- Keeps 25 frames in an open-fronted rack; one finger swings it aside.
- Datum: its upright pivot axis, x outwards, y rearwards, z from the table.
- Wall: x −6 to 6, front edge y −21.5. Forward of y 33.5 it spans only z 4 to 181.
- Pivot holes: 2.7 diameter, 10 deep, down from z 181; 4.4 diameter, up from z 4 to 9.7.
- Catch below the wall: z 3 to 6.5, with a 2.8 wide neck on the axis that must hold the lower end captive. The end enters through a 4.3 diameter hole, 4 from the axis and open to the neck, before the catch is fitted. Its notches fit a round section of 2.5, centred at z 2.5.
- Parking groove: floor x 4, y 27.5 to 33.5.
- Seated frames: radius 148 about x −138, y 116.5; z 12 to 165.6.
- Load: 41 N from the frames.
- Room: z 0 to 188; 30 beside the wall, 20 ahead.
- Washed; no grease. 3,000 a year.

A single bent wire can be hinge, bar and spring at once. The notches set its diameter at 2.5 mm, and 301 spring steel resists both washing and bending.

The nearest frame edge is 32.6 mm from the pivot. Arms of 31 mm let the upright pass it by about 0.4 mm, clear the wall's front edge, and reach only 26 mm beside the wall and 11 mm ahead.

Fitted, the arms run at z 2.5 and 185.5, below and above the cut-back wall and inside the height limits. All four bends have a 4 mm radius, so one bending tool makes them in one plane. Bent with its arms square to the upright, the wire would be slack, with no force to hold it in the notches. The two bends at the upright are therefore turned 2° further, to 92°, so that the arms lean toward each other. The program draws this free shape. Fitting springs the arms apart until they are level, and the lower one presses into its notch with about 5 N. This bows the upright by about 1.5 mm toward the pivot, away from the frames.

The tips point at each other. The upper one fills its 10 mm deep hole and bears on the cone at the bottom. The lower one carries a head 4 mm wide and 1.5 mm high, which cannot pass the 2.8 mm neck. It is formed before bending.

The part in CadQuery (millimetres):

```python
"""Retainer. It turns about the z axis, sprung between the floor of its upper hole and the detent, which holds its head captive."""

from math import radians, tan
import cadquery as cq

POINT = tan(radians(31))  # slope of a drill's point
WIRE_D, WIRE_R, WIRE_CHAMFER, ARM = 2.5, 4, 0.3, 31  # the upright swings 0.4 clear of the seated frames
ARM_LOW = 2.5
ARM_HIGH = 185.5
FREE = 2  # degrees by which each arm is bent further than it sits: the lower one presses into its notch with 5 N
BEND = WIRE_R * tan(radians(45 + FREE / 2))  # from the upright's corners to the ends of their bends
STEP_HIGH = 181
PIVOT_D, PIVOT_DEPTH = 2.7, 10  # hole for the upper tip
HEAD_D, HEAD_H, HEAD_Z = 4, 1.5, 7.8  # the lower tip is headed like a spoke
TIP_LOW = HEAD_Z + HEAD_H
TIP_HIGH = STEP_HIGH - PIVOT_DEPTH - ((PIVOT_D - WIRE_D) / 2 + WIRE_CHAMFER) * POINT  # it bears in its hole's cone

def leaning(x, z):
    """A point of an arm or tip as it sits, turned to its free place about the arm's corner at the upright."""
    corner, angle = (ARM_LOW, -FREE) if z < TIP_HIGH else (ARM_HIGH, FREE)
    turned = cq.Plane.XZ((ARM, 0, corner)).rotated((0, 0, angle)).toWorldCoords((x - ARM, z - corner))
    return turned.x, turned.z


# Drawn free. Fitted, its arms are level, and the preload bows the upright by 1.5 toward the pivot
path = (
    cq.Workplane("XZ")
    .moveTo(*leaning(0, TIP_LOW))
    .lineTo(*leaning(0, ARM_LOW + WIRE_R))
    .tangentArcPoint(leaning(WIRE_R, ARM_LOW), relative=False)
    .lineTo(*leaning(ARM - BEND, ARM_LOW))
    .tangentArcPoint((ARM, ARM_LOW + BEND), relative=False)
    .lineTo(ARM, ARM_HIGH - BEND)
    .tangentArcPoint(leaning(ARM - BEND, ARM_HIGH), relative=False)
    .lineTo(*leaning(WIRE_R, ARM_HIGH))
    .tangentArcPoint(leaning(0, ARM_HIGH - WIRE_R), relative=False)
    .lineTo(*leaning(0, TIP_HIGH))
)
wire = (
    cq.Workplane("XY", origin=(ARM, 0, ARM_LOW))
    .transformed(rotate=(0, FREE, 0))
    .transformed(offset=(-ARM, 0, TIP_LOW - ARM_LOW))  # square to the leaning lower tip
    .circle(WIRE_D / 2)
    .sweep(path)
    .faces("%PLANE")
    .faces(">Z")
    .edges()
    .chamfer(WIRE_CHAMFER)
)
head = cq.Workplane("XY", origin=(0, 0, HEAD_Z)).circle(HEAD_D / 2).extrude(HEAD_H)
head = head.rotate((ARM, 0, ARM_LOW), (ARM, 1, ARM_LOW), FREE)  # leans with its arm

result = wire.union(head)
```
